A steering servo's case is open underneath, and this part shuts it, 100,000 times a year. Take the joint plane as datum, X along the case and up into it. The case's rim is 36.1 x 15.2 mm with a 1 mm wall, and four 1.6 mm screws with 2.6 mm heads pull the cover up at X ±16.3, Y ±5.8. In the end wall at -X a notch 5.5 mm wide at the joint, with sides that lean inward 3 degrees, holds a soft cable boot; its lower side must be closed 1.15 mm above the joint, to squeeze the boot onto the lead. Motor tags at X 8.6 and wire joints at X -0.4, both at Y ±3.8, hang up to 0.3 mm below the joint. Their board is 11 mm wide and lies 0.2 mm above the joint; the motor over it is 12 mm wide and begins 1 mm above the joint. The car's floor is 5 mm below it. The servo runs in dust and damp.

The joint needs a flat, stiff plate that finds its own place and keeps dust and damp out. I mould it in PA6-GF30, 1.5 mm thick, with a gate at the middle of the outer face so that it fills evenly toward both ends.

Lips 0.8 mm high stand inside the two long walls and the far end wall with 0.05 mm of play. They locate the cover across the case and toward +X, and turn most of the long seams into a step. Toward the notch the screws hold it, with 0.1 mm of room in their holes. At the notch a tongue rises 1.15 mm and presses the boot; its flanks lean 3 degrees.

Two channels, 2.6 mm wide and 0.5 mm deep, clear the solder joints by 0.2 mm and still leave 1 mm of plate. The corners are recessed 0.7 mm for the screw heads, which leaves 0.8 mm under each. A 1.3 mm head then stands 0.6 mm proud, well clear of the car's floor.

Left dry, plastic on plastic, the joint would let water creep through it, and in past the four screws, to the solder joints. So a 0.5 mm bead of silicone-free MS polymer sealant goes round the case's rim and over the tongue's flanks and top before the cover is screwed on, and a dab of it under each screw head. Pressed to 0.2 mm, the bead already covers the 1 mm wall from edge to edge; the screws squeeze it thinner, and what comes out is wiped off. Silicone won't do: its vapour would foul the brushes of the motor shut in above. The sealant also glues the cover on, so a repairer has to cut the joint with a blade.

CAD program (FreeCAD, mm):

```python
"""Bottom cover. Z = 0 is its outer face and Z points up into the case; the joint lies at Z = COVER_T.

Joint, tongue and screw heads are sealed with silicone-free MS polymer as the cover goes on."""

from math import radians, sqrt, tan

import FreeCAD as App
import Part
from FreeCAD import Vector

DRAFT, SHUT_OFF = 0.6, 3  # degrees: on walls, and on the tongue, to match the sides of its notch
SLOPE = tan(radians(DRAFT))
PLAY = 0.05  # a side, at spigots and in pockets
EDGE_R = 0.2
CASE_L, CASE_W, CASE_R = 35.8, 14.9, 0.6  # the case at Z = SEAM_Z, high above this joint; the draft widens it toward the cover
WALL = 1.0
COVER_T, SEAM_Z = 1.5, 16.7
FOOT_L, FOOT_W = (size + 2 * (SEAM_Z - COVER_T) * SLOPE for size in (CASE_L, CASE_W))
SCREW_X, SCREW_Y = 16.3, 5.8
SCREWS = [(i * SCREW_X, j * SCREW_Y) for i in (-1, 1) for j in (-1, 1)]
SCREW_D = 1.6
SCREW_SEAT_Z, SCREW_RECESS_R = 0.7, 1.5
MESH_1 = (0.3, 8, 37)
MESH_4 = (0.4, 12, 29)
OUTPUT_X = -6.35
CENTRE_X = OUTPUT_X + MESH_4[0] * (MESH_4[1] + MESH_4[2]) / 2
MOTOR_X = CENTRE_X + MESH_1[0] * (MESH_1[1] + MESH_1[2]) / 2
LIP_T, LIP_H, LIP_L = 0.8, 0.8, 26.0
CHANNEL_W, CHANNEL_DEPTH = 2.6, 0.5  # in the cover, under the board's solder joints
MOTOR_TAG_Y = 3.8
BOARD_WIRE_X = -9.0
BOOT_Z = 3.8
NOTCH_W, NOTCH_H = 5.5, 2.3  # NOTCH_W at its foot; notch and cover squeeze the neck onto the lead by a fifth
NOTCH_Z = BOOT_Z + NOTCH_H / 2


def rounded_rectangle(length, width, r, z, x=0, y=0):
    """A wire at height z, length x width about (x, y), with corners of radius r."""
    a, b = length / 2, width / 2
    k = r * (1 - 1 / sqrt(2))  # from the sharp corner's sides to the middle of the arc

    def at(px, py):
        return Vector(x + px, y + py, z)

    return Part.Wire([
        Part.LineSegment(at(-a + r, -b), at(a - r, -b)).toShape(),
        Part.Arc(at(a - r, -b), at(a - k, -b + k), at(a, -b + r)).toShape(),
        Part.LineSegment(at(a, -b + r), at(a, b - r)).toShape(),
        Part.Arc(at(a, b - r), at(a - k, b - k), at(a - r, b)).toShape(),
        Part.LineSegment(at(a - r, b), at(-a + r, b)).toShape(),
        Part.Arc(at(-a + r, b), at(-a + k, b - k), at(-a, b - r)).toShape(),
        Part.LineSegment(at(-a, b - r), at(-a, -b + r)).toShape(),
        Part.Arc(at(-a, -b + r), at(-a + k, -b + k), at(-a + r, -b)).toShape(),
    ])


def peg(d, z0, z1, x=0, y=0, draft=DRAFT):
    """A round boss or hole, d across at z0, that narrows toward z1 by its draft."""
    high = abs(z1 - z0)
    return Part.makeCone(d / 2, d / 2 - high * tan(radians(draft)), high,
                         Vector(x, y, z0), Vector(0, 0, 1 if z1 > z0 else -1))


def rib(length, width, z0, z1, x=0, y=0, draft=DRAFT):
    """A rectangular rib or pocket, length x width at z0, that narrows toward z1 by its draft."""
    inset = abs(z1 - z0) * tan(radians(draft))
    outlines = []
    for z, d in ((z0, 0), (z1, inset)):
        a, b = length / 2 - d, width / 2 - d
        outlines.append(Part.makePolygon([
            Vector(x - a, y - b, z),
            Vector(x + a, y - b, z),
            Vector(x + a, y + b, z),
            Vector(x - a, y + b, z),
            Vector(x - a, y - b, z),
        ]))
    return Part.makeLoft(outlines, True, True)


inset = COVER_T * tan(radians(2))
cover = Part.makeLoft([
    rounded_rectangle(FOOT_L - 2 * inset, FOOT_W - 2 * inset, CASE_R + 0.1 - inset, 0),
    rounded_rectangle(FOOT_L, FOOT_W, CASE_R + 0.1, COVER_T),
], True, True)
cover = cover.makeFillet(EDGE_R, [e for e in cover.Edges if abs(e.CenterOfMass.z) < 0.001])

# Open corner recesses for the screw heads, and the dimple with its gate pip
cuts = []
for i in (-1, 1):
    for j in (-1, 1):
        outline = rounded_rectangle(4 * SCREW_RECESS_R, 4 * SCREW_RECESS_R, SCREW_RECESS_R, 0,
                                    i * (SCREW_X + SCREW_RECESS_R), j * (SCREW_Y + SCREW_RECESS_R))
        cuts.append(Part.Face(outline).extrude(Vector(0, 0, SCREW_SEAT_Z)))
cover = cover.cut(cuts)
for x, y in SCREWS:
    cover = cover.cut(peg(SCREW_D + 0.2, COVER_T, 0, x, y))
cover = cover.cut(peg(2.8, 0, 0.3, draft=55))
cover = cover.fuse(peg(1.0, 0.3, 0, draft=3))

# Locating lips, the tongue under the boot and the channels under the board's solder joints
for side in (-1, 1):
    cover = cover.fuse(rib(LIP_L, LIP_T, COVER_T, COVER_T + LIP_H, y=side * (FOOT_W / 2 - WALL - PLAY - LIP_T / 2), draft=6))
cover = cover.fuse(rib(LIP_T, NOTCH_W, COVER_T, COVER_T + LIP_H, x=FOOT_L / 2 - WALL - PLAY - LIP_T / 2, draft=6))
cover = cover.fuse(rib(WALL - 0.1, NOTCH_W - 2 * PLAY, COVER_T, NOTCH_Z - NOTCH_H, x=-FOOT_L / 2 + WALL / 2, draft=SHUT_OFF))
for side in (-1, 1):
    cover = cover.cut(rib(CHANNEL_W - BOARD_WIRE_X, CHANNEL_W, COVER_T, COVER_T - CHANNEL_DEPTH, MOTOR_X + BOARD_WIRE_X / 2, side * MOTOR_TAG_Y, 10))

result = cover.removeSplitter()
Part.show(result)
```
